A crosshead carries the pull of a ball screw up to a force cell that lies higher. The datum is the top of its two guide blocks, midway between them.

- Guide blocks: centres 120 mm to each side, 44 mm wide, M5 threads 6 mm deep on 32 mm across and 36 mm along the travel. Each is rated for 333 N m in pitch.
- A drive plate, 20 mm thick with a neck 48 mm wide, joins it for good at the middle. Its outer face lies 25 mm outboard of the blocks' centres.
- The plate is pulled 48 mm below the datum and 29 mm above it, with up to 12.5 kN.
- Twist between plate and blocks: 2 mrad at most.
- The nut's body passes below; its top is 28 mm under the datum.
- The force cell reaches over the middle from inboard, to 6 mm outboard of the blocks' centres; its lowest point is 17 mm above the datum.
- A limit flag hangs underneath, 88 mm to one side or the other, on M4 screws 4 mm inboard and 8 mm outboard of the blocks' centres.
- 80 a year.

Twist decides this part. The two forces are 77 mm apart, so 12.5 kN makes 963 N m, half to each side over the 74 mm from neck to block. A plain 50 x 16 mm bar would twist about 8 mrad. A keel of 41 x 20 mm under it makes a core 36 mm deep and brings that to 1.5 mrad. The keel still clears the nut by 8 mm, and the bar's top clears the force cell by 1 mm.

The guide blocks don't stand the peak: 481 N m is 148 N m too much for each, less what the nut takes. No crosshead cures that, as both levers are given. Before the tester pulls 12.5 kN it needs blocks rated for at least 481 N m each in pitch, and the holes and keel here must then be matched to them.

The keel is 196 mm long, exactly the gap between the blocks, so its ends line them up.

It is milled from S355, which welds well. A notch 20 mm deep and 48.2 mm wide takes the drive plate's neck, which is welded in. Under the cell's end, 3 mm over the bar, the weld's throat is held to 2 mm. The blocks' seats and the keel's ends are cut after welding. M5 heads are sunk 5.2 mm. Flag threads are cut on both sides, so one part suits all arms.

CAD program (build123d, mm):

```python
"""Crosshead."""

import math
from build123d import *

PITCH = {3: 0.5, 4: 0.7, 5: 0.8, 6: 1, 8: 1.25, 10: 1.5, 12: 1.75, 16: 2}
TAP_DRILL = {3: 2.5, 4: 3.3, 5: 4.2, 6: 5, 8: 6.8, 10: 8.5, 12: 10.2, 16: 14}
CLEAR = {3: 3.4, 4: 4.5, 5: 5.5, 6: 6.6, 8: 9, 10: 11, 12: 13}
COUNTERBORE = {5: 9.5, 6: 11, 8: 14.5, 10: 17.5, 12: 19}
DRILL_POINT = 140
TAP_RUN_OUT = 3  # pitches of drilled hole under a blind thread
RAIL_Y = 120
BLOCK_W = 44
BLOCK_HOLES = [(x, y) for x in (-18, 18) for y in (-16, 16)]
CARRIER_HOLES = [(x, side * RAIL_Y + y) for side in (-1, 1) for x, y in BLOCK_HOLES]
M5_SINK = 5.2
WELD_PLAY = 0.2
DRIVE_T = 20
DRIVE_NECK = 48
CROSS_W, CROSS_L, CROSS_T = 50, 300, 16
KEEL_W, KEEL_L, KEEL_H = 41, 2 * RAIL_Y - BLOCK_W, 20  # stiffens the bar against twist; its ends are the blocks' datum edges
SWITCH_Y = 88
HEEL_LEAD = 9
FLAG_X = -CROSS_W / 2 - HEEL_LEAD
FLAG_HOLES = (-42, -30)
FLAG_THREAD = 8
ON_FLOOR = (Align.CENTER, Align.CENTER, Align.MIN)
HANGING = (Align.CENTER, Align.CENTER, Align.MAX)
CUT = Mode.SUBTRACT
UPSIDE_DOWN = Rot(180, 0, 0)


def slab(x, y, z, mode=Mode.ADD):
    """A box between the limits x, y and z."""
    with Locations((sum(x) / 2, sum(y) / 2, sum(z) / 2)):
        Box(abs(x[1] - x[0]), abs(y[1] - y[0]), abs(z[1] - z[0]), mode=mode)


def rod(d, start, end, mode=Mode.ADD):
    """A cylinder along z."""
    with Locations((0, 0, (start + end) / 2)):
        Cylinder(d / 2, abs(end - start), mode=mode)


def span(width):
    return -width / 2, width / 2


def point_length(d):
    return d / 2 / math.tan(math.radians(DRILL_POINT / 2))


def drilled(d, depth):
    rod(d, -depth, 0, CUT)
    with Locations((0, 0, -depth)):
        Cone(0, d / 2, point_length(d), align=HANGING, mode=CUT)


def tapped(m, depth):
    drilled(TAP_DRILL[m], depth + TAP_RUN_OUT * PITCH[m])
    rod(m, -depth, 0, CUT)


def counterbored(m, sink, depth):
    CounterBoreHole(CLEAR[m] / 2, COUNTERBORE[m] / 2, sink, depth)


with BuildPart() as crosshead:
    Box(CROSS_W, CROSS_L, CROSS_T, align=ON_FLOOR)
    slab((-CROSS_W / 2, KEEL_W - CROSS_W / 2), span(KEEL_L), (-KEEL_H, 0))
    slab((CROSS_W / 2 - DRIVE_T, CROSS_W / 2), span(DRIVE_NECK + WELD_PLAY), (-KEEL_H, CROSS_T), CUT)
    with Locations((0, 0, CROSS_T)), Locations(*CARRIER_HOLES):
        counterbored(5, M5_SINK, CROSS_T)
    with Locations(UPSIDE_DOWN), Locations(*[(FLAG_X - x, side * SWITCH_Y, KEEL_H) for side in (-1, 1) for x in FLAG_HOLES]):
        tapped(4, FLAG_THREAD)

result = crosshead.part
```
